- Holds 6 litres (5.5 kg) of cat litter; stands on the floor and hangs from the hood when carried. 60,000 a year.
- Datum: floor, centre of plan; x right, y rear, z up, mm.
- The hood rests at z 171 round a 362 × 466 outline, corners R90. Its skirt hangs 12.5 outside this line, opening 3° downward; a 5 deep lip hangs on the line.
- Window pairs in the skirt, 11 wide, 24 apart, sills at z 156.5: sprung at (±181, −144), turned 5° forward; fixed at (±55, 233). Inner faces there: 13.8 and 13.3 outside the line.
- Upward load: 47 N per sprung pair, perhaps on one window; 28 N per fixed pair.
- A door flap 176 wide hangs at y −224.5 down to z 106. Sill gap: 5 at most.
- Basketwork outside; smooth inside, shedding spray inward; resists urine.
- Empty trays nest at 45 pitch or less.

Polypropylene stands urine, and injection moulding gives a woven outside with a smooth inside. The wall is 2 mm and slopes 10 degrees; the weave's ramps, at 8.3 degrees, leave the cavity without slides.

The rim's skirt stands 11.5 mm outside the seat line, 1 mm inside the hood's. Its lugs are flat below, at z 157.5, 1 mm over the sills, and ramped above so that the sprung windows ride over them. They bite about 2.5 mm at the sides and 3.7 mm at the rear. Gussets 1.2 mm thick tie them to the wall, and props limit the inward play of the sprung skirt to 0.4 mm.

At sill height the wall's outer face lies at y −221, behind the flap. A collar therefore carries the sill forward under it, at z 103, for a gap of about 3 mm.

The mouth flares at 32 degrees under the hood's lip, so drips run inward. Four corner ribs end at z 134 and stand on the next tray's rim, for a pitch of 37 mm.

The model, in CadQuery:

```python
"""Tray."""

import math

import cadquery as cq

WALL = 2
HALF_W, HALF_L, CORNER = 181, 233, 90
SEAT, ROOF = 171, 375  # the rims meet at SEAT
TRAY_SLOPE, TRAY_FOOT = 10, 28
MOUTH_Z, MOUTH_SLOPE = 155, 32  # the tray flares under the splash lip, so that drips and grains run back in
FOOT_RINGS, FOOT_H, GATE_D = ((230, 350, 35), (90, 90, 44)), 2, 6
RIM_OUT = 14.5
RIM_DRAFT = 3
RIM_EDGE = 4.5
RIM_PLAY = 1
GUIDE_OUT = 1.4
TRAY_RIM_DRAFT, NEST_RIB_Z = 3.5, 134  # with this draft the collars of nested trays pass each other
TAB_W = 62
TAB_OUT = 15
WINDOW_PITCH = 24
LUG_W = 7.5
LUG_Z = 157.5
LUG_OUT = 16.3
TAB_PLAY = 0.4
HOOK_OUT = 17
GUSSET_T = 1.2
GUSSET_YS = (-21, 0, 21)
LATCH_TURN, LATCH_SHIFT = 5, 7  # a side latch is turned a little into the front corner
LATCHES = [
    cq.Location((side * (HALF_W - CORNER), CORNER - HALF_L, 0), (0, 0, 1), 90 - side * (90 + LATCH_TURN))
    * cq.Location((CORNER, side * LATCH_SHIFT, 0))
    for side in (1, -1)
]
HOOKS = [cq.Location((x, HALF_L, 0), (0, 0, 1), 90) for x in (-55, 55)]
ROW = 15
RELIEF = 1
STRIP_W = 10.5
STRAND_L = 19
RAMP = 7.5  # each strip and strand slopes in on the side toward the rim
SIDE_COLUMNS, CORNER_COLUMNS, END_COLUMNS = 8, 6, 5  # in a quarter of the wall
QUARTER = SIDE_COLUMNS + CORNER_COLUMNS + END_COLUMNS
TRAY_TOP_ROW = 152
TRAY_ROWS = 9
SCALLOP_R, SCALLOP_Z, SCALLOP_STEP, SCALLOP_FOOT = 250, 105, 2, 48
DIP = (95, 180, 93, 165, 103)
COLLAR = (101, 180, 99, 148, 65)
COLLAR_SAG = 11
COLLAR_R = 460


def slope(degrees):
    return math.tan(math.radians(degrees))


def drafted(width, length, radius, narrow, wide, degrees, at=(0, 0)):
    """A block with round corners that has these sizes at height narrow and grows toward height wide."""
    height = abs(wide - narrow)
    # The block is drawn at its larger end and tapers from there
    base, tip = (wide, narrow) if degrees > 0 else (narrow, wide)
    grow = max(height * slope(degrees), 0)
    outline = cq.Sketch().rect(width + 2 * grow, length + 2 * grow)
    if radius:
        outline = outline.vertices().fillet(radius + grow)
    block = cq.Workplane("XY").placeSketch(outline).extrude(height, taper=abs(degrees))
    if tip < base:
        block = block.rotate((0, 0, 0), (1, 0, 0), 180)
    return block.translate((*at, base))


def rim(out, top, bottom, degrees, edge=0):
    """A slab that follows the rim and widens downward by the given angle."""
    slab = drafted(2 * (HALF_W + out), 2 * (HALF_L + out), CORNER + out, top, bottom, degrees)
    return slab.faces(">Z").edges().fillet(edge) if edge else slab


def prism(corners, plane, start, end):
    """A list of corners, drawn on the plane and extruded from start to end."""
    return cq.Workplane(plane).workplane(offset=start).polyline(corners).close().extrude(end - start)


def through_front(sizes, inset=0):
    """A three-centred arch, or one upside down, on two leaning sides, driven through the front wall."""
    foot_x, low, spring_x, high, top = sizes
    foot, spring = cq.Vector(foot_x - inset, low), cq.Vector(spring_x - inset, high)
    crown = cq.Vector(0, top - inset if top > low else top + inset)
    corner = spring + (spring - foot) * ((crown.y - high) / (high - low))
    a, b, c = (crown - corner).Length, (spring - corner).Length, (spring - crown).Length
    haunch = (spring * a + crown * b + corner * c) * (1 / (a + b + c))
    return (
        cq.Workplane("XZ")
        .workplane(offset=HALF_L - 35)
        .moveTo(-foot.x, foot.y)
        .lineTo(foot.x, foot.y)
        .lineTo(spring.x, spring.y)
        .tangentArcPoint((haunch.x, haunch.y), relative=False)
        .threePointArc((crown.x, crown.y), (-haunch.x, haunch.y))
        .tangentArcPoint((-spring.x, spring.y), relative=False)
        .close()
        .extrude(35 + 80)
    )


def placed(part, places):
    """Copies of the part at all the places."""
    solids = part.solids().vals()
    return cq.Workplane(obj=cq.Compound.makeCompound([solid.moved(place) for place in places for solid in solids]))


def strip(length, sag):
    """A strip between two strand groups; it arches out of a wall that itself bulges by sag."""
    rise = RELIEF + sag + 0.3
    radius = length**2 / (8 * rise) + rise / 2
    angle, crest, half = 2 * math.degrees(math.atan2(length / 2, radius - rise)), RELIEF + sag, STRIP_W / 2
    section = [(-half, crest - 1.4), (-half, crest - RELIEF - 0.1), (RAMP - half, crest), (half, crest), (half, crest - 1.4)]
    pad = cq.Workplane("YZ").polyline(section).close().revolve(angle, (0, crest - radius), (1, crest - radius))
    return pad.rotate((0, 0, crest - radius), (0, 1, crest - radius), -angle / 2).solids().val()


def strands(width, sag):
    """Three strands side by side, where they cross over a strip."""
    top, half = RELIEF + sag, STRAND_L / 2
    ridges = [(width * (k / 6 - 0.5), top if k % 2 else top - width / 24) for k in range(1, 6)]
    ramp = [(-half, -1), (half, -1), (half, top + 0.1), (1.5 * RAMP - half, top + 0.1), (-half, -0.2)]
    pad = prism([(width / 2, -0.5), *ridges[::-1], (-width / 2, -0.5)], "XZ", -half, half)
    return pad.intersect(prism(ramp, "YZ", -width, width)).solids().val()


def weave(surface, columns, rows, field):
    """One strip or strand group in each cell of surface(column, row), as far as it lies in the field. Rows count away from the rim."""
    pads = []
    for i in columns:
        for j in rows:
            left, middle, right, low, high = (surface(i + u, j + v) for u, v in ((-0.7, 0), (0, 0), (0.7, 0), (0, -0.6), (0, 0.6)))
            along, over = right - left, (i + j) % 2
            normal = along.cross(high - low).normalized()
            chord = (left + right) * 0.5 if over else (low + high) * 0.5 + (left + right - middle * 2) * (1 / 16)
            sag = round(max((middle - chord).dot(normal), 0), 1)
            pad = strip(round(along.Length), sag) if over else strands(round(along.Length * 0.36), sag)
            pads.append(pad.moved(cq.Location(cq.Plane(chord, along, normal))))
    trimmed = cq.Compound.makeCompound(pads).intersect(field.solids().val())
    return cq.Compound.makeCompound([pad for pad in trimmed.Solids() if pad.Volume() > 8])


def round_wall(plan, column, z):
    """The place of a column at height z, from the middle of the right side to the middle of the rear."""
    half_w, half_l, corner = plan(z)
    turn = math.radians(90 * min(max((column - SIDE_COLUMNS) / CORNER_COLUMNS, 0), 1))
    x = (half_w - corner) * min((QUARTER - column) / END_COLUMNS, 1) + corner * math.cos(turn)
    y = (half_l - corner) * min(column / SIDE_COLUMNS, 1) + corner * math.sin(turn)
    return cq.Vector(x, y, z)


def quadrant():
    """The right rear quarter of the room that the box stands in."""
    return cq.Workplane("XY").box(HALF_L + 50, HALF_L + 50, ROOF + 50, centered=False).translate((0, 0, -10))


def woven(shell, pads):
    """A quarter of the shell with its weave, mirrored to make the whole."""
    part = shell.intersect(quadrant()).union(pads)
    return part.mirror("YZ", union=True).mirror("XZ", union=True)


def tray_plan(z, depth=0):
    """Half width, half length and corner radius of the tray at height z."""
    out = (z - SEAT) * slope(TRAY_SLOPE) - depth / math.cos(math.radians(TRAY_SLOPE))
    return HALF_W + out, HALF_L + out, CORNER + out


def flank(half, wide, narrow, degrees, radius):
    """A bar along the box, with this half width at height wide, that leans in to two round edges at height narrow."""
    inner = half - abs(wide - narrow) * slope(degrees)
    bar = prism([(-half, wide), (half, wide), (inner, narrow), (-inner, narrow)], "XZ", -HALF_L, HALF_L)
    return bar.faces("<Z").edges("|Y").fillet(radius)


def scallop(grow=0):
    """The smooth arch low on the right side."""
    return (
        cq.Workplane("YZ")
        .workplane(offset=90 - grow)
        .center(0, SCALLOP_Z - SCALLOP_R)
        .circle(SCALLOP_R + grow)
        .extrude(HALF_W - 90 + grow)
    )


def bowl(depth, top):
    """All of the tray's bowl that lies this deep under its outer skin."""
    floor = FOOT_H + depth
    half_w, half_l, corner = tray_plan(floor, depth)
    sunk = flank(tray_plan(SEAT, depth + SCALLOP_STEP)[0], SEAT, floor - 1, TRAY_SLOPE, SCALLOP_FOOT - depth)
    bite = scallop(depth).cut(sunk)
    form = drafted(2 * half_w, 2 * half_l, corner, floor, top, TRAY_SLOPE)
    form = form.faces("<Z").edges().fillet(TRAY_FOOT - depth)
    return form.cut(bite).cut(bite.mirror("YZ"))


def tray_mouth(depth, top):
    """The flared mouth of the tray, this deep under its outer skin."""
    inset = 10 * slope(MOUTH_SLOPE) + depth / math.cos(math.radians(MOUTH_SLOPE))
    half_w, half_l, corner = (size - inset for size in tray_plan(MOUTH_Z))
    return drafted(2 * half_w, 2 * half_l, corner, MOUTH_Z - 10, top, MOUTH_SLOPE)


def lugs(out, depth):
    """The two lugs of a latch or hook, ramped on top and hollow below."""
    x, top = out - 0.85 * depth, SEAT - 1.5 - depth
    side = prism(
        [(6.5, LUG_Z - 1), (x + 0.05, LUG_Z - 1), (x, LUG_Z + 2.5), (LUG_OUT - 5 - 0.85 * depth, top), (6.5, top)],
        "XZ", -TAB_W, TAB_W,
    )
    return at_windows(LUG_W - 1.6 * depth, SEAT, LUG_Z - 2).intersect(side)


def tray_skirt(depth):
    """The tray's turned-down rim, which follows the dip under the doorway as a hollow collar."""
    out = RIM_OUT - WALL - RIM_PLAY
    hollow = (
        cq.Workplane("XY")
        .cylinder(2 * SEAT, COLLAR_R + depth)
        .rotate((0, 0, 0), (1, 0, 0), -TRAY_RIM_DRAFT)
        .translate((0, COLLAR_SAG - HALF_L - out - COLLAR_R, SEAT))
    )
    return (
        rim(out - depth, SEAT - depth, COLLAR[-1] - 5, TRAY_RIM_DRAFT, RIM_EDGE - WALL + 0.5 - depth)
        .cut(hollow)
        .cut(through_front(DIP, -depth))
        .union(placed(lugs(LUG_OUT, depth), LATCHES))
        .union(placed(lugs(HOOK_OUT, depth), HOOKS))
    )


def above_tray_hem():
    """All that lies above the lower edge of the tray's skirt and collar."""
    return prism([(-300, LUG_Z), (300, LUG_Z), (300, 250), (-300, 250)], "YZ", -300, 300).union(through_front(COLLAR))


def at_windows(width, narrow, wide):
    """A block across the rim at each of the two windows of a latch or hook."""
    block = drafted(30, width, 0, narrow, wide, 2, (15, 0))
    return placed(block, [cq.Location((0, side * WINDOW_PITCH / 2, 0)) for side in (-1, 1)])


def cross_ribs(narrow, wide):
    """Thin blocks across the rim, beside and between the lugs."""
    rib = drafted(30, GUSSET_T, 0, narrow, wide, 1, (5, 0))
    return placed(rib, [cq.Location((0, y, 0)) for y in GUSSET_YS])


def tray_rim():
    # Props behind each tab keep it from curling in under load
    low, high = (TAB_OUT - WALL - TAB_PLAY + (SEAT - z) * slope(RIM_DRAFT) for z in (LUG_Z - 1, SEAT - 7))
    prop = prism([(5, LUG_Z - 1), (low, LUG_Z - 1), (high, SEAT - 7), (7, SEAT - 1), (5, SEAT - 1)], "XZ", -TAB_W, TAB_W)
    props = placed(cross_ribs(SEAT, MOUTH_Z).intersect(prop), LATCHES)
    # gussets tie the lugs to the wall
    gussets = placed(cross_ribs(LUG_Z + 0.5, SEAT), LATCHES + HOOKS).intersect(tray_skirt(WALL / 2))
    # Ribs on which nested trays stand
    diagonals = [
        cq.Location((x * (HALF_W - CORNER), y * (HALF_L - CORNER), 0), (0, 0, 1), 45 * y * (2 - x))
        for x, y in ((1, 1), (-1, 1), (-1, -1), (1, -1))
    ]
    nest_ribs = placed(drafted(20, GUSSET_T, 0.5, NEST_RIB_Z, SEAT - 1, 0.5, (CORNER, 0)), diagonals)
    return (
        tray_skirt(0)
        .union(props)
        .cut(tray_skirt(WALL))
        .intersect(above_tray_hem())
        .union(tray_mouth(0, SEAT))
        .union(gussets)
        .union(nest_ribs)
        .cut(bowl(WALL / 2, SEAT + 1))
    )


def make_tray():
    pads = weave(
        lambda i, j: round_wall(tray_plan, QUARTER - i, TRAY_TOP_ROW - j * ROW),
        range(QUARTER + 1),
        range(TRAY_ROWS),
        quadrant().cut(scallop(0.6)),
    )
    tray = woven(bowl(0, SEAT).cut(bowl(WALL, SEAT + 1)), pads)
    extras = tray_rim().union(cq.Solid.makeCone(GATE_D / 2, GATE_D / 2 + 0.5, FOOT_H + 1))
    for w, l, r in FOOT_RINGS:
        foot = drafted(w, l, r, 0, FOOT_H + 1, 5).cut(drafted(w - 4, l - 4, r - 2, FOOT_H + 1, 0, 5))
        extras = extras.union(foot)
    tray = tray.union(extras).cut(through_front(DIP)).cut(tray_mouth(WALL, SEAT + 1))
    # Guides outside the splash lip keep the hood from spreading off the lugs
    lip = tray_mouth(WALL / 2, SEAT + 1).cut(rim(GUIDE_OUT, SEAT + 1, MOUTH_Z - 1, -12))
    return tray.union(placed(cross_ribs(SEAT, MOUTH_Z), LATCHES).intersect(lip))


result = make_tray()
```
